- Link in a robot's wrist: it keeps the gripper's palm parallel to a crank.
- Two 4 mm pins, 85 mm apart, parallel.
- Upper pin: held in the palm, whose inner faces lie 17.2 mm to each side of the middle.
- Lower pin: held in the crank's fork, whose inner faces lie 2.6 and 10.4 mm to the same side of the middle.
- It turns through up to 100 degrees on each pin for every berry.
- Load: 10 N on a berry 60 mm from the palm's pivot. The rod pulls at a lever of at least 19.6 mm, so it sees up to 31 N, push or pull.
- Humid air, no grease. Ten a year.

With 31 N at most, the rod can be light. PA12 runs dry on steel pins, and a print gives the offset shape in one piece; the holes are then sized in line to 4.1 mm.

The bar is 7 mm thick and 9 mm wide with round ends. It lies in the fork's gap, 0.4 mm off each face. Across the lower hole 34 mm² remain, so the stress is under 1 MPa. In push it would buckle only near 600 N (E = 1.7 GPa over 85 mm).

At the palm the gap is 34.4 mm, and a 7 mm eye could slide and tilt on its pin. There the rod ends in a tube, 9 mm across and 33.6 mm long, which fills the gap with 0.4 mm on each side. It keeps the rod square and in line with the fork.

The model, in CadQuery:

```python
"""Tail rod. The upper pin runs along x through the origin, and x = 0 is the palm's middle."""

import cadquery as cq

UPPER_Z = 170
BERRY_Z = 255
PIN_RUN = 4.1
ROD_LAYER = (3, 10)
PALM_IN = 17.2


def across(x):
    """Sketches in y and z."""
    return cq.Workplane("YZ", origin=(x, 0, 0))


length = BERRY_Z - UPPER_Z
rod = (
    across(ROD_LAYER[0])
    .center(0, -length / 2)
    .slot2D(length + 9, 9, 90)
    .extrude(ROD_LAYER[1] - ROD_LAYER[0])
)
inner_boss = across(ROD_LAYER[0]).circle(9 / 2).extrude(0.4 - PALM_IN - ROD_LAYER[0])
outer_boss = across(ROD_LAYER[1]).circle(9 / 2).extrude(PALM_IN - 0.4 - ROD_LAYER[1])
holes = (
    across(-PALM_IN)
    .pushPoints([(0, z) for z in (0, -length)])
    .circle(PIN_RUN / 2)
    .extrude(2 * PALM_IN)
)

result = (
    rod.union(inner_boss, clean=False)
    .union(outer_boss, clean=False)
    .cut(holes, clean=False)
)
```
